A gate driver plugs onto this contact of a power module with a standard 2.8 x 0.5 mm receptacle, which pushes or pulls with 53 N and latches in a hole 1.9 mm below the tip. Measured down from the tip, the module's roof is at 7.5 mm, and a moulded plastic head, 8.6 mm long in the direction of the blade's width, grips the contact from 9.15 to 13.5 mm. A thin stranded lead, AWG26, is soldered on at 18.5 mm; earthed metal lies at 26.5 mm. At the lead's level a plastic wall stands as near as 1 mm to one side of the blade's middle plane, and the joint should keep away from it. No force may reach that joint. Four go into each module, 800,000 a year.

Brass strip of 0.5 mm is springy enough for repeated plugging, and tin plating suits both receptacle and solder. A progressive die makes the whole outline.

The blade is 2.8 mm wide with a 1.2 mm latching hole. Its tip is cut back 0.6 mm at the corners and bevelled on both faces to 0.25 mm, so the receptacle finds it.

Inside the plastic, two lugs widen the strip to 6 mm. They bear on 2 × 1.6 × 0.5 = 1.6 mm², so 53 N gives 33 MPa and the tail carries nothing. Over the 9.15 mm above the grip, a free column buckles at π² × 105,000 × 0.029/(4 × 9.15²) = 90 N.

Within the grip the strip is joggled 0.4 mm, which moves the tail away from the wall. The tail ends 20.2 mm below the tip, and its 1.5 mm eye takes the tinned lead with 0.65 mm of brass at each side.

The part in build123d (millimetres):

```python
"""Control tab, standing tip up: the tip is at z = 29.5, the face of the earthed metal at z = 3."""

from functools import cache
from build123d import *

WIDTH = 34
TAB_W, TAB_T = 2.8, 0.5
BEND = 1.2  # inside radius of all bent strip, in thicknesses: the bends lie along the rolling direction
TAB_Z = 29.5
TAB_TIP, TAB_HOLE, TAB_HOLE_Z = 0.6, 1.2, 27.6
TAB_EDGE = 0.25  # thickness left at the tip between the bevels of both faces
TAB_JOG, TAB_JOG_Z = 0.4, (18.6, 19.8)
TAB_LUG_W, TAB_LUG_Z = 6, (17, 18.2)
TAB_TAIL_Z, TAB_EYE, TAB_EYE_Z = 9.3, 1.5, 11  # solder eye for the lead


def bent_strip(plane, points, thickness, width):
    """Strip bent along a middle line."""
    with BuildPart() as strip:
        with BuildSketch(plane):
            with BuildLine():
                FilletPolyline(*points, radius=(BEND + 0.5) * thickness)
            trace(line_width=thickness)
        extrude(amount=width / 2, both=True)
    return strip.part


def symmetric(side):
    """An outline, anticlockwise from its lower left corner, from the corners of its right side."""
    left = [(-u, v) for u, v in side]
    return [left[0], *side, *left[:0:-1]]


def tab_path():
    """Corners (x, z) of a tab's middle line; the tail is joggled toward the holder's middle, clear of the case's wall."""
    return [(-TAB_JOG, TAB_TAIL_Z), (-TAB_JOG, TAB_JOG_Z[0]), (0, TAB_JOG_Z[1]), (0, TAB_Z)]


def tab_outline():
    """Corners (y, z) of a tab: tail, two lugs that key it in the holder, blade."""
    (low, high), half = TAB_LUG_Z, TAB_W / 2
    return symmetric([(half, TAB_TAIL_Z), (half, low), (TAB_LUG_W / 2, low), (TAB_LUG_W / 2, high), (half, high),
                      (half, TAB_Z - TAB_TIP), (half - TAB_TIP, TAB_Z)])


@cache
def make_control_tab():
    with BuildPart() as tab:
        with BuildSketch(Plane.YZ) as outline:
            Polygon(*tab_outline(), align=None)
            fillet(outline.vertices(), TAB_T / 2)
            with Locations((0, TAB_HOLE_Z)):
                Circle(TAB_HOLE / 2, mode=Mode.SUBTRACT)
            with Locations((0, TAB_EYE_Z)):
                Circle(TAB_EYE / 2, mode=Mode.SUBTRACT)
        extrude(amount=TAB_W, both=True)
        add(bent_strip(Plane.XZ, tab_path(), TAB_T, WIDTH), mode=Mode.INTERSECT)
        with BuildSketch(Plane.XZ):
            Polygon((TAB_EDGE / 2, TAB_Z), (TAB_T / 2, TAB_Z - TAB_TIP), (TAB_T / 2, TAB_Z), align=None)
            mirror(about=Plane.YZ)
        extrude(amount=TAB_W, both=True, mode=Mode.SUBTRACT)
    return tab.part


result = make_control_tab()
```
